On the carriage of a gantry, a toothed belt rises between two idlers and runs round a driven pulley. Fitters work near it while teaching, so it needs a cover. Sixty a year, removable with one key.

Datum is the pulley's axis at the face of the drive's mounting plate. The pulley has 68 mm flanges, and the washer on its end reaches 38 mm from the face. The idlers are 80 mm across, ±54 mm to the sides and 53 mm below the axis; their pins reach 33 mm. Two hexagon pillars, 40 mm long with M5 threads in their ends, stand at ±48 mm, 4 mm below the axis.

The carriage's deck lies 68 mm below the axis. The belt and idlers pass down through openings in it. A junction box begins 107 mm to one side. On the other side the deck ends 80 mm from the axis and the mounting plate 70 mm, while the idler reaches 94 mm. The pulley turns at up to 430 rpm.

The cover follows the moving parts, so it is a shell round pulley and idlers with 2 mm of air beside the idlers. That makes it 197 mm wide, and it passes the junction box by 8.5 mm. Below, it is open for the belt and idlers, and ends 1 mm above the deck. Past the deck's end a rim at that height would leave the idler hanging 26 mm below it, and fingers could reach the nip where the belt runs in under it. So there the cover's side and face go on down to 91 mm below the axis, 2 mm above the belt and 1 mm clear of the deck's end.

The cover can't close the front. There fingers reach the nips of both idlers, as the mounting plate ends 10 mm above the belt, and they also get in past the plate's edge, which stands up to 26 mm inside the cover's wall. The 3 mm between plate and idler leave no room for a lip on the cover. So the plate's designer is asked to widen the plate to the cover's outline and take it down to 91 mm below the axis beside the idlers. As fingers can also come from under the deck, the plate is to carry a block at each idler that fills the nip from outside, as wide as the idler and 2 mm clear of idler and belt. The blocks may reach 95 mm to the sides, which leaves 1 mm to the cover's wall. For plate, blocks and cover to clear the belt's clamp on the beam when the carriage runs into its buffer, the beam's designer is asked to set that clamp 40 mm further out, with a belt five teeth longer. The cover is drawn to suit these changes, and they must be settled before it is made. Without them the nips stay open from the front and from under the deck, and the cover can strike the clamp as the buffer gives.

The pillars set the depth: the inside of the face rests on their ends at 40 mm, 2 mm clear of the pulley's washer. Two M5 screws through the face hold it. The rim stops 0.5 mm short of the mounting plate, so the pillars take the clamping and the walls are not squeezed.

PETG, printed with solid 2.5 mm walls, suits this shape at 60 a year, where a mould would not pay. It prints face down, with the open side up, and needs no support. A 1 mm chamfer breaks the outer edge.

The part in build123d (millimetres):

```python
"""X pulley guard."""

from build123d import *

RIGHT = (1, 0, 0)
BACK = (0, 1, 0)
DOWN = (0, 0, -1)
UP = (0, 0, 1)
SIDES = (-1, 1)
CLEAR = {3: 3.4, 4: 4.5, 5: 5.5, 6: 6.6, 8: 9, 10: 11, 12: 13.5}
FRAME_TOP = 1530
BEAM = 180
BEAM_PAD_T = 12
BEAM_FOOT_T = 10
BEAM_BOTTOM = FRAME_TOP + BEAM_PAD_T + BEAM_FOOT_T
BEAM_TOP = BEAM_BOTTOM + BEAM
BELT_T = 2.2
IDLER_D = 80
IDLER_SPREAD, IDLER_DROP = 54, 53
IDLERS = [(s * IDLER_SPREAD, -IDLER_DROP) for s in SIDES]
ANCHOR_T = 8
PULLEY_RISE = ANCHOR_T + BELT_T + IDLER_D / 2 + IDLER_DROP
GUARD_WALL = 2.5
GUARD_GAP = 2
GUARD_LIFT = 0.5
GUARD_PILLARS, GUARD_PILLAR_L = [(s * 48, -4) for s in SIDES], 40
MOTOR_PLATE_HALF = 82
DECK_Z = BEAM_TOP + 20
DECK_T = 15
DECK_TOP = DECK_Z + DECK_T
CARRIAGE_X = (-159, 200)
X_DRIVE_X = 120


def at(point, z=UP, x=None):
    """A place whose own z and x axes point these ways."""
    return Plane(origin=point, z_dir=z, x_dir=x or (BACK if abs(Vector(z).X) > 0.9 else RIGHT)).location


def on(z, points):
    return [(x, y, z) for x, y in points]


def block(x, y, z, mode=Mode.ADD):
    """A box between limits; a single number is a width about the origin."""
    limits = [s if isinstance(s, tuple) else (-s / 2, s / 2) for s in (x, y, z)]
    with Locations(tuple((a + b) / 2 for a, b in limits)):
        Box(*(abs(b - a) for a, b in limits), mode=mode)


def boss(points, d, height, way=UP, mode=Mode.ADD):
    with Locations(*[at(p, way) for p in points]):
        Cylinder(d / 2, height, align=(Align.CENTER, Align.CENTER, Align.MIN), mode=mode)


def pierce(points, d, depth, way=DOWN):
    boss(points, d, depth, way, Mode.SUBTRACT)


low = BEAM_TOP + PULLEY_RISE - DECK_TOP - 1
gap = GUARD_GAP
end = IDLER_SPREAD + IDLER_D
past = CARRIAGE_X[1] - X_DRIVE_X + 1  # past the deck's end, side and face reach down to the belt

top, wide, belt_back = GUARD_PILLAR_L + GUARD_WALL, 4 * MOTOR_PLATE_HALF, -IDLER_DROP - IDLER_D / 2
with BuildPart() as guard:
    for inset, mode in ((0, Mode.ADD), (GUARD_WALL, Mode.SUBTRACT)):
        with BuildSketch(Plane.XY.offset(GUARD_LIFT)) as section:
            Polygon((0, 0), IDLERS[0], (-IDLER_SPREAD, -PULLEY_RISE), (IDLER_SPREAD, -PULLEY_RISE), IDLERS[1], align=None)
            offset(amount=IDLER_D / 2 + GUARD_GAP + GUARD_WALL - inset)
        extrude(section.sketch, amount=top - GUARD_LIFT - inset, mode=mode)
    chamfer(guard.edges().group_by(Axis.Z)[-1], 1)
    block((-past, wide), (-wide, -low), (0, top), Mode.SUBTRACT)
    block(wide, (-wide, belt_back + gap), (0, top), Mode.SUBTRACT)
    block((-wide, -end), wide, (0, top), Mode.SUBTRACT)
    pierce(on(top, GUARD_PILLARS), CLEAR[5], GUARD_WALL)

result = guard.part
```
